- Job: props a submersible's battery tray out from its keel, three a side.
- Datum: the boat's centreline and the tray's underside.
- Inner end meets the flat side of a 100 mm square keel, 50 mm off the centreline. The tray lies along the top and reaches 620 mm out.
- Each arm takes up to 350 kg of battery, centred 320 mm out; slamming doubles it.
- A buoyancy block is bonded to the underside, which must be flat.
- At the aftmost arm the fairing's inner face is 696 mm out at the tray's underside, but only 590 mm out at 60 mm below it.
- Surroundings: seawater at up to 61 MPa.
- Quantity: 12 a year, all alike.

The arm is a short cantilever. Its load is 350 × 9.81 × 2 = 6.9 kN, 270 mm from the keel's face, which makes 1.85 kN m. A 60 × 60 × 5 square section in 316 has a modulus of about 17,400 mm³, so it sees 107 MPa without any help from the tray.

The length is 520 mm, ending 570 mm from the centreline. Run out to the tray's edge, the lower corner of the aftmost arm would stand 30 mm into the fairing. At 570 mm it clears, and the last 50 mm of tray overhangs.

Square section gives flat faces for both tray and foam. The outer end stays open, so the sea gets in and the tube isn't crushed. It is sawn square at both ends and needs no holes.

The model, in CadQuery:

```python
"""Tray arm. x runs outboard from the keel's side, 50 mm off the centreline; z is up, with the tray's underside at z = 30."""

import cadquery as cq

BOX = (100, 100, 6)
BATTERY_TRAY = (2925, 4585, 1240, 15)
TRAY_ARM = (60, 60, 5)


def make_tray_arm():
    """Hollow section along x."""
    w, h, wall = TRAY_ARM
    length = BATTERY_TRAY[2] / 2 - BOX[0]
    bore = (
        cq.Workplane("YZ")
        .rect(w - 2 * wall, h - 2 * wall)
        .extrude(length)
        .edges("|X")
        .fillet(wall / 2)
    )
    return (
        cq.Workplane("YZ")
        .rect(w, h)
        .extrude(length)
        .edges("|X")
        .fillet(1.5 * wall)
        .cut(bore)
    )


result = make_tray_arm()
```
